- The right landing leg of a spraying drone, carrying a rear and a front foot. 1,000 a year.
- Datum: the floor under the aircraft's centre; x right, y forward, z up, in mm.
- Two frame clamps, bored 25 mm and 36 mm deep, hold its ends. The tops are at (168, -295, 530) and (174, 254, 442). Both bores lean 6 degrees, forward going down.
- Two rubber foot pads, 52 mm across and 64 mm long, lie level along y, centred at (238, -296, 26) and (216, 314, 26). Each needs a straight seat.
- Two crossbar straps, 36 mm long, grip it at (227.5, -188.5, 83) and (213, 214, 75).
- Worst load: 716 N upward on one foot.
- Nothing beyond 520 mm to front or rear.
- Wet, with spray chemicals.

Two clamps, two feet and two crossbars all lie on one line, so a single bent tube can do the work with no joints to crack. It runs from the rear clamp down to a knee behind the foot, along the floor, up over a low arch, down to the front foot and back up to the front clamp.

The arch rises to 140 mm. Its slopes pass through the two crossbar grips, 83 and 75 mm up.

The rear knee is the weak spot. Its centre line lies about 164 mm behind the foot, so 716 N bends it with 117 N m. A 25 mm tube with a 2 mm wall has a section modulus of 770 mm³, which makes 152 MPa. 6061-T6 yields at about 240.

All ten bends have the same 50 mm radius, twice the diameter, so one bending die serves. That still leaves about 79 mm straight under the rear pad. The tube is bent in the T4 temper, then aged to T6 and powder-coated.

The part in CadQuery (millimetres):

```python
"""Right leg."""

from math import cos, radians, sin
import cadquery as cq

PITCH, HEIGHT = 6, 600  # the airframe's lean on its feet, and its origin above the floor
MOTOR_X, MOTOR_Y, STEP = 743, 686, 145  # the front arms lie one step below the rear arms
SWEEP, REACH = 37, 665  # an arm's angle to the cross axis; its length from the stop to the shaft
STOP_X, STOP_Y = MOTOR_X - REACH * cos(radians(SWEEP)), REACH * sin(radians(SWEEP)) - MOTOR_Y
FRAME_H, BULKHEAD_Y, BLOCK_WALL = 78, -232, 8
FORK_BACK = -22
LEG_D = 25
LEG_WALL = 2
LEG_BEND = 50
LEG_CORNERS = [(222, -470, 171), (238, -360, 26), (238, -231, 26), (217, -146, 140), (209, 165, 140), (216, 250, 26), (216, 380, 26), (196, 458, 122)]
FRONT_MOUNT_X, LEG_DROPS = 174, (62, 136)  # from each leg end along its clamp's bore to the first corner, before the bend rounds it


def spot(place, *point):
    return (place * cq.Location(point)).toTuple()[0]


STOP = cq.Location((STOP_X, STOP_Y, 0), (0, 0, 1), -SWEEP)
WALL_Y = BULKHEAD_Y - BLOCK_WALL / 2
REAR_MOUNT = STOP * cq.Location((FORK_BACK - BLOCK_WALL / 2, -38, -FRAME_H / 2))
FRONT_MOUNT = cq.Location((FRONT_MOUNT_X, -WALL_Y, -STEP - FRAME_H / 2))
BODY = cq.Location((0, 0, HEIGHT), (1, 0, 0), PITCH)
LEG_PATH = [spot(BODY * REAR_MOUNT, 0, 0, 0), spot(BODY * REAR_MOUNT, 0, 0, -LEG_DROPS[0]), *LEG_CORNERS,
            spot(BODY * FRONT_MOUNT, 0, 0, -LEG_DROPS[1]), spot(BODY * FRONT_MOUNT, 0, 0, 0)]


def make_right_leg():
    path = cq.Wire.makePolygon(LEG_PATH).fillet(LEG_BEND)
    down = cq.Vector(*LEG_PATH[1]) - cq.Vector(*LEG_PATH[0])
    return (
        cq.Workplane(cq.Plane(origin=LEG_PATH[0], xDir=(1, 0, 0), normal=down))
        .circle(LEG_D / 2)
        .circle(LEG_D / 2 - LEG_WALL)
        .sweep(path, transition="transformed")
    )


result = make_right_leg()
```
